At each end of a row of battery cells, the last cell's post must be connected to a screw terminal. The datum is the post's centre, with x pointing out of the row and y away from the row's middle.

- Post: flat aluminium, 16 mm across, joined by laser.
- Terminal: an M6 brass insert with a 14 mm flange at (46.5, -19) mm, level with the post's top. A tinned copper lug or the fuse's blade is bolted on and may be removed for service.
- Current: 50 A continuous.
- An earthed bolt with a 12 mm washer stands lower down at (31.5, 7.5) mm. Keep 8 mm clear of it in plan.
- A plastic rib runs along the row at y = 12.8 mm.
- Two of the four places in a module are mirror images of the other two.
- 400,000 a year.

Post and terminal are level, so a flat blank does the job, and turned over it also fits the mirrored places. Soft, pure aluminium 1350 welds to the aluminium post and conducts well. One stroke of a compound die cuts outline and holes.

The bar is an L with one slanted corner. Over the post it is 24 mm wide, which stays 0.8 mm clear of the rib. The arm to the terminal is 20 mm wide. Its upper edge passes 16.5 mm from the bolt's axis, 10.5 mm from the washer.

At 2 mm thick, the arm is the narrowest place: 40 mm², or 1.3 A/mm² at 50 A. A 4 mm hole marks the post's centre for the weld, and a 6.6 mm hole takes the screw. The bolted end is nickel plated, because bare aluminium would oxidise under the copper lug. Corners are rounded to 3 mm.

The model, in FreeCAD:

```python
"""Terminal bar."""

import FreeCAD as App
import Part
from FreeCAD import Vector

m6_hole = 6.6
cells = 11
cell_t = 38
pad_gap = 2
film = 0.5
post_y = 57.5
pitch = cell_t + pad_gap
row_l = cells * pitch - pad_gap + 2 * film
cell_xs = [(cells // 2 - i) * pitch for i in range(cells)]
bar_w = 24
bar_t = 2
bar_hole = 4
terminal_x, terminal_y, terminal_w, terminal_r = 27, 38.5, 20, 3


def drill(shape, places, d, z0, z1):
    holes = [Part.makeCylinder(d / 2, z1 - z0, Vector(x, y, z0)) for x, y in places]
    return shape.cut(holes)


terminal_hole = (row_l / 2 + terminal_x - cell_xs[0], terminal_y - post_y)
arm = [terminal_hole[1] + s * terminal_w / 2 for s in (-1, 1)]  # passes 16.5 from the row bolt's axis
terminal_outline = [(-bar_w / 2, -bar_w / 2), (-bar_w - arm[0], arm[0]), *[(terminal_hole[0] + terminal_w / 2, y) for y in arm],
                    (bar_w / 2, arm[1]), (bar_w / 2, bar_w / 2), (-bar_w / 2, bar_w / 2)]

points = [Vector(x, y, 0) for x, y in terminal_outline]
p = Part.Face(Part.makePolygon(points + points[:1])).extrude(Vector(0, 0, bar_t))
corners = [e for e in p.Edges if abs(e.CenterOfMass.z - bar_t / 2) < 1e-6]
p = p.makeFillet(terminal_r, corners)
p = drill(p, [(0, 0)], bar_hole, 0, bar_t)
p = drill(p, [terminal_hole], m6_hole, 0, bar_t)

result = p
Part.show(result)
```
